This part carries three live 400 V poles and insulates them from a circuit breaker's earthed frame. Datum: x from the middle pole, y back from the frame's rear flanges, z up from the lower ends of the lower bars.

- Poles at x = 0 and ±65.
- M6 bolts at x ±111, z 145 and 303 clamp the frame at y 0 and two uprights at y 30. Steel sleeves, 10 mm outside, surround them.
- Upper bars, 35 wide, lie on z 303; each has two M6 bolts at ±7.25, y 18.
- Lower bars: back face at y -5, two M5 screws at ±8, z 174. An M8 bolt head at z 202 needs a socket. A steel core round each bar, z 136 to 167, reaches back to y -1.
- Pivot brackets on y 0: M5 at z 224 and 243.
- Moving carriers, 28 wide, need side support in a fault near z 294 to 323, about 10 to 40 in front.
- Barriers 1.5 thick at x ±32.5 and ±97.5.
- Arc chutes hook in from behind: toes at ±27.5 from each pole, z 312 to 319, 3.5 deep.
- 4,000 a year.

The base must insulate, stay stiff beside an arc and hold many fixings in place. Glass-filled SMC does this, and at 4,000 a year a compression mould replaces a machined and assembled board.

The block is 245 × 197 × 30 mm. Pockets from behind leave a 6 mm front wall and remove about half the volume, so it cures evenly; they also give room for nuts and for the chutes' toes. Between the pole pockets stand webs of 6 and 7 mm, and 8 mm is left under the upper bars' seats.

- Notches 36 wide take the 35 mm bars. A slide from above forms them with their bolt holes.
- Pads 5 mm high meet the lower bars.
- Ribs 10 mm thick reach 32 mm forward, 0.5 to 0.7 mm from each carrier, so a fault can't push it far sideways.
- Grooves 1.7 wide and 3 deep locate the barriers. Where they cross the pockets for the chutes' toes, 3 mm of the front wall is left.
- A 21 mm hole lets the socket reach each M8 head.

Draft is 0.5° on the rim and the ribs, and 1° in the pockets.

The model, in FreeCAD:

```python
"""Base. Its front face lies on y = 0."""

import math

import FreeCAD as App
import Part
from FreeCAD import Vector

SIDES = (-1, 1)
SIDE_PLAY = 0.2
TRACK_PLAY = 0.4
CLEAR = {2.5: 2.9, 3: 3.4, 4: 4.5, 5: 5.5, 6: 6.6, 8: 9}
DRAFT = 1
SEAT_DRAFT = 0.5
HALF_WIDTH = 122.5
FRAME_DEPTH = 128
BASE_BACK, BASE_BOTTOM, BASE_TOP, BASE_WALL = 158, 127, 324, 6
POLE_POCKET_HALF, POLE_POCKETS, NUT_SEAT_HALF, BRAID_BOLT_WAY = 29, [(133, 183), (189, 256), (262, 295)], 14.5, 21
GUIDE_RIB_T, GUIDE_RIB_ZS, GUIDE_RIB_REACH, BASE_SLEEVE = 10, (294, 323), 32, (7, 10)
SIDE_POCKETS = [(101, 117, 154, 218, 4), (101, 117, 224, 294, 4), (23, 42, 301, 319, 1.5), (88, 102, 301, 319, 1.5), (108, 117, 312, 319, 3), (101, 117, 131, 136, 2)]  # x, x, z, z, corner
UPRIGHT_X = 111
BASE_BOLT_ZS = (303, 145)
POLE_PITCH = 65
POLES = [-POLE_PITCH, 0, POLE_PITCH]
BARRIER_XS, BARRIER_T = [k * POLE_PITCH for k in (-1.5, -0.5, 0.5, 1.5)], 1.5
BARRIER_GROOVE = 3
BAR_W = 35
BAR_T = 6
UPPER_SEAT_Z = 303
CONTACT_BOLT_X, CONTACT_BOLT_Y = 7.25, 146
LOWER_FRONT = 117
BRAID_BOLT_Z = 202
CARRIER_W = 28
BRACKET_SCREW_ZS = (224, 243)
CORE_TOP = 167
BAR_SCREW_X = 8
BAR_SCREW_Z = 174


def block(x0, x1, y0, y1, z0, z1):
    return Part.makeBox(x1 - x0, y1 - y0, z1 - z0, Vector(x0, y0, z0))


def span(x0, x1, z0, z1, radius, y):
    """A rounded rectangle of (x, z) at this depth."""
    r, m = radius, radius * (1 - math.sqrt(0.5))
    points = [Vector(x, y, z) for x, z in (
        (x0 + r, z0), (x1 - r, z0), (x1 - m, z0 + m),
        (x1, z0 + r), (x1, z1 - r), (x1 - m, z1 - m),
        (x1 - r, z1), (x0 + r, z1), (x0 + m, z1 - m),
        (x0, z1 - r), (x0, z0 + r), (x0 + m, z0 + m),
    )]
    edges = []
    for i in range(0, 12, 3):
        start, end, middle = points[i:i + 3]
        edges.append(Part.LineSegment(start, end).toShape())
        edges.append(Part.Arc(end, middle, points[(i + 3) % 12]).toShape())
    return Part.Wire(edges)


def drafted(x0, x1, z0, z1, radius, y, length, taper, chamfer=0):
    """A rounded block that narrows from this depth toward the operator."""
    x0, x1 = min(x0, x1), max(x0, x1)
    slope = math.tan(math.radians(taper))
    sections = [(0, 0), (length - chamfer, (length - chamfer) * slope)]
    if chamfer:
        sections.append((length, length * slope + chamfer))
    wires = [span(x0 + i, x1 - i, z0 + i, z1 - i, radius - i, y - d) for d, i in sections]
    return Part.makeLoft(wires, True, True)


def cored(diameter, length, points, direction=Vector(0, 1, 0)):
    """Moulded holes that widen from these points toward the root of their pins."""
    root = diameter / 2 + length * math.tan(math.radians(SEAT_DRAFT))
    return [Part.makeCone(diameter / 2, root, length, Vector(*p), direction) for p in points]


BASE_DEPTH, NOTCH_HALF, CONTACT_NUT_Z = BASE_BACK - FRAME_DEPTH, BAR_W / 2 + 0.5, POLE_POCKETS[-1][1]

pad, rib = FRAME_DEPTH - LOWER_FRONT - BAR_T, CARRIER_W / 2 + TRACK_PLAY

base = drafted(-HALF_WIDTH, HALF_WIDTH, BASE_BOTTOM, BASE_TOP, 2, BASE_DEPTH, BASE_DEPTH, SEAT_DRAFT)

# Notches, open at the top, and pockets from the back
cuts = []
notch_top = BASE_TOP + 1
notch_top_half = NOTCH_HALF + (notch_top - UPPER_SEAT_Z) * math.tan(math.radians(DRAFT))
for x in POLES:
    notch = Part.makePolygon([
        Vector(x - NOTCH_HALF, -2, UPPER_SEAT_Z),
        Vector(x + NOTCH_HALF, -2, UPPER_SEAT_Z),
        Vector(x + notch_top_half, -2, notch_top),
        Vector(x - notch_top_half, -2, notch_top),
        Vector(x - NOTCH_HALF, -2, UPPER_SEAT_Z),
    ])
    cuts.append(Part.Face(notch).extrude(Vector(0, BASE_DEPTH + 4, 0)))
base = base.cut(cuts)

pockets = []
for x in POLES:
    for z0, z1 in POLE_POCKETS:
        pockets.append(drafted(x - POLE_POCKET_HALF, x + POLE_POCKET_HALF, z0, z1, 4, BASE_DEPTH, BASE_DEPTH - BASE_WALL, DRAFT))
for s in SIDES:
    for x0, x1, z0, z1, corner in SIDE_POCKETS:
        pockets.append(drafted(s * x0, s * x1, z0, z1, corner, BASE_DEPTH, BASE_DEPTH - BASE_WALL, DRAFT))
base = base.cut(pockets)

base = base.cut([
    block(x - NUT_SEAT_HALF, x + NUT_SEAT_HALF, CONTACT_BOLT_Y - FRAME_DEPTH - 6.5, BASE_DEPTH, CONTACT_NUT_Z - 2, CONTACT_NUT_Z)
    for x in POLES
])

# Pads and guide ribs on the front
front = []
for x in POLES:
    front.append(drafted(x - BAR_W / 2, x + BAR_W / 2, CORE_TOP + 1, POLE_POCKETS[0][1], 2, 0, pad, DRAFT))
    for s in SIDES:
        front.append(drafted(x + s * rib, x + s * (rib + GUIDE_RIB_T), *GUIDE_RIB_ZS, 2, 0, GUIDE_RIB_REACH, SEAT_DRAFT, chamfer=1.2))
base = base.fuse(front).removeSplitter()

base = base.cut([
    block(x - (BARRIER_T + SIDE_PLAY) / 2, x + (BARRIER_T + SIDE_PLAY) / 2, 0, BARRIER_GROOVE, BASE_BOTTOM, BASE_TOP)
    for x in BARRIER_XS
])

holes = cored(BASE_SLEEVE[1] + SIDE_PLAY, BASE_DEPTH, [(s * UPRIGHT_X, 0, z) for s in SIDES for z in BASE_BOLT_ZS])
holes += cored(BRAID_BOLT_WAY, BASE_WALL, [(x, 0, BRAID_BOLT_Z) for x in POLES])
holes += cored(CLEAR[5], BASE_WALL + pad, [(x + s * BAR_SCREW_X, -pad, BAR_SCREW_Z) for x in POLES for s in SIDES])
holes += cored(CLEAR[5], BASE_DEPTH, [(x, 0, z) for x in POLES for z in BRACKET_SCREW_ZS])
holes += cored(CLEAR[6], 10, [(x + s * CONTACT_BOLT_X, CONTACT_BOLT_Y - FRAME_DEPTH, CONTACT_NUT_Z - 1) for x in POLES for s in SIDES], Vector(0, 0, 1))
base = base.cut(holes)

result = base
Part.show(result)
```
